A robot's squeegee trails on arms and is lifted by an actuator. This arm carries the squeegee's yoke and also takes the actuator's pin.

Datum: the pivot axis; y rearwards, z up, in mm, with the squeegee on the floor.

- Pivot: a pressed-in plastic bush with a 10 mm shank, 5.5 mm long.
- Yoke: steel bar across the robot, y = 109 to 115, z = −50 to −25. The arm is welded to it.
- A removable bar lies behind it, y = 115 to 121, with the same top edge, and pushes up against the arm.
- Actuator pin: 6 mm, at y = 190, z = 10; it pulls straight up. After landing it runs 33 mm further down, and the squeegee must still be free to rise 23 mm there.
- Pull: 120 N; 1,500 N if the limiter fails, shared equally with a second plate.
- Wet. 20 a year.

Lifting and floating are both solved by one slot. It runs straight down from the pin's lifting position, 6.4 mm wide, with 56 mm of travel: 33 mm for the rod's overrun plus 23 mm for the squeegee's rise. The pin lifts at the upper end and otherwise leaves the squeegee on its own weight.

The 4 mm plate is notched round the yoke. It is welded to the yoke's front and top, and runs on at z = −25 to y = 133, over the removable bar, which bears against it.

The weakest section is at the yoke's rear face, 19.8 mm high. Half of 1,500 N at 75 mm gives 56 N m on 261 mm³, or 215 MPa. S235 would have almost no margin, so the plate is S355. At the normal 120 N the stress is about 17 MPa.

The outline is laser-cut. The 10 mm bush seat is reamed after welding, in line with the other arm's.

The model, in build123d:

```python
"""Squeegee arm, drawn flat with the pivot axis at the origin: x is the brief's y (rearwards), y is its z (up), and z = 0 is the middle of the plate.
The places among the constants are the robot's own y and z, from its drive axle and the floor; relative() takes them from the pivot."""

from build123d import *

PLATE = 4  # thickness of the arm
POST_Y = (-295, -45, 250)
BUSH_D = 10
ACTUATOR_IN = 180
STROKE = 75
OVERRUN, FLOAT_SLOT, PIN_HOLE = 33, 56, 6.4
LIFT = STROKE - OVERRUN
ACTUATOR_OUT = ACTUATOR_IN + LIFT
WIPER_PIVOT = (60, 130)
WIPER_LIFT_PIN = (POST_Y[2], 140)
WIPER_LIFT_TOP = (POST_Y[2], WIPER_LIFT_PIN[1] + ACTUATOR_OUT)
CARRIER_Y = 175
CARRIER_T = 6
CARRIER_Z = (45, 105)
YOKE_H = 25


def relative(point, origin):
    return point[0] - origin[0], point[1] - origin[1]


def outline(points, r=0):
    """A polygon; a corner takes the radius r, or the one given as its third number."""
    face = Face(Wire.make_polygon([p[:2] for p in points]))
    for p in points:
        if radius := p[2] if len(p) > 2 else r:
            face = face.fillet_2d(radius, [face.vertices().sort_by_distance(Vector(p[:2]))[0]])
    return face if face.normal_at().Z > 0 else -face


def float_slot(pin, top, pivot):
    """The middle line of the slot that runs from an actuator's pin away from its upper eye."""
    start = Vector(relative(pin, pivot))
    return Edge.make_line(start, start + Vector(relative(pin, top)).normalized() * FLOAT_SLOT)


front = True
tail = True

(y0, top), pin = relative((CARRIER_Y - CARRIER_T, CARRIER_Z[1]), WIPER_PIVOT), relative(WIPER_LIFT_PIN, WIPER_PIVOT)
heel, low = y0 + 2 * CARRIER_T + 12, top - YOKE_H
ahead = [(y0, top + 18), (-12, 12, 10), (-12, -11, 10), (y0 - 30, top - 2, 20), (y0 - 10, low, 4)] if front else [(y0 - 14, top + 18, 8), (y0 - 14, low, 4)]
behind = [(pin[0] - 10, pin[1] - FLOAT_SLOT - 11, 9), (pin[0] + 11, pin[1] - FLOAT_SLOT - 11, 9), (pin[0] + 11, pin[1] + 11, 9)] if tail else [(heel, top + 16, 8)]
with BuildPart() as arm:
    with BuildSketch():
        add(outline([*ahead, (y0, low), (y0, top), (heel, top), *behind]))
        if front:
            Circle(BUSH_D / 2, mode=Mode.SUBTRACT)
        if tail:
            SlotArc(float_slot(WIPER_LIFT_PIN, WIPER_LIFT_TOP, WIPER_PIVOT), PIN_HOLE, mode=Mode.SUBTRACT)
    extrude(amount=PLATE / 2, both=True)

result = arm.part
```
